This sleeve connects a valve rod to the gate and closes the moving end of the rod's bellows. Room air is inside the bellows; outside is 1e-8 mbar with traces of WF6 and NF3.

Datum: the plane where the bellows is welded on, distances towards the gate.

- Bellows: 27 mm outside, 17 mm inside, thin foil.
- Rod: 16 mm, its end at 4 mm.
- Gate tongue: 11 mm thick, 10 mm wide, its tip at 7 mm. It must shift a few tenths sideways until clamped, but not rock.
- Clamping: two opposed M8 × 8 set screws at 12.5 mm, acting on the tongue's thickness.
- A spring clip, 18 mm square, sits on the end face at 21 mm.

Each sleeve passes on 650 N of push, plus 350 N sideways acting 81.5 mm from the datum. It must pass through a 29 mm opening during assembly. Two per valve, so 800 a year.

Everything here hangs on one leak-tight wall between air and vacuum. The rod seat is 4 mm deep and the gate socket ends at 7 mm, so 3 mm of unbroken metal lies between them. I turn the sleeve from 316L, which welds cleanly to rod and bellows, then mill the socket and drill and tap the sides.

At 26 mm the body passes the 29 mm opening. The bellows end has a weld lip of the bellows' own 27 mm diameter, only 0.8 mm thick. A groove behind it, 1.1 mm wide, keeps the weld heat at the edge instead of letting it drain into the solid sleeve.

The socket is 11.06 × 15.5 mm and 14 mm deep. It gives the tongue 0.06 mm of play in thickness, so it cannot rock much, while the extra width lets the gate centre itself. The two M8 holes face each other: one screw clamps, and the other is a fixed anvil level with the socket's flat.

The part in build123d (millimetres):

```python
"""Rod sleeve. z = 0 is the end face towards the gate; z rises to the brief's datum, the bellows weld, at z = 21."""

from build123d import *

ROD_D = 16
BELLOWS_D = 27
LIP_T = 0.8
LIP_NECK_D = 24
LIP_GROOVE = 1.1
SLEEVE_D = 26
SLEEVE_L = 21
NOSE_D = 19
NOSE_L = 4
CLAMP_Z = 8.5
CLAMP_SINK = 8.6
SOCKET_W, SOCKET_R, SOCKET_L, SOCKET_PLAY, ROD_SEAT = 15.5, 2.75, 14, 0.06, 4
GATE_T = 11
SIDES = (-1, 1)
HANGING = (Align.CENTER, Align.CENTER, Align.MAX)


def turned(*section):
    with BuildPart(mode=Mode.PRIVATE) as part:
        with BuildSketch(Plane.XZ):
            Polygon(*section, align=None)
        revolve(axis=Axis.Z)
    return part.part


def groove(d, z, width):
    add(turned((d / 2, z), (d, z), (d, z + width), (d / 2, z + width)), mode=Mode.SUBTRACT)


with BuildPart() as sleeve:
    add(turned((0, 0), (NOSE_D / 2, 0), (SLEEVE_D / 2, NOSE_L), (SLEEVE_D / 2, SLEEVE_L), (0, SLEEVE_L)))
    groove(LIP_NECK_D, SLEEVE_L - LIP_T - LIP_GROOVE, LIP_GROOVE)  # leaves the weld lip
    with BuildSketch():
        RectangleRounded(GATE_T + SOCKET_PLAY, SOCKET_W, SOCKET_R)
    extrude(amount=SOCKET_L, mode=Mode.SUBTRACT)
    with Locations((0, 0, SLEEVE_L)):
        Cylinder(BELLOWS_D / 2, LIP_T, align=HANGING)
        Hole(ROD_D / 2, ROD_SEAT)
    with Locations(*[Plane((s * SLEEVE_D / 2, 0, CLAMP_Z), z_dir=(s, 0, 0)) for s in SIDES]):
        CounterSinkHole(8 / 2, CLAMP_SINK / 2, SLEEVE_D / 2, 90)

result = sleeve.part
```
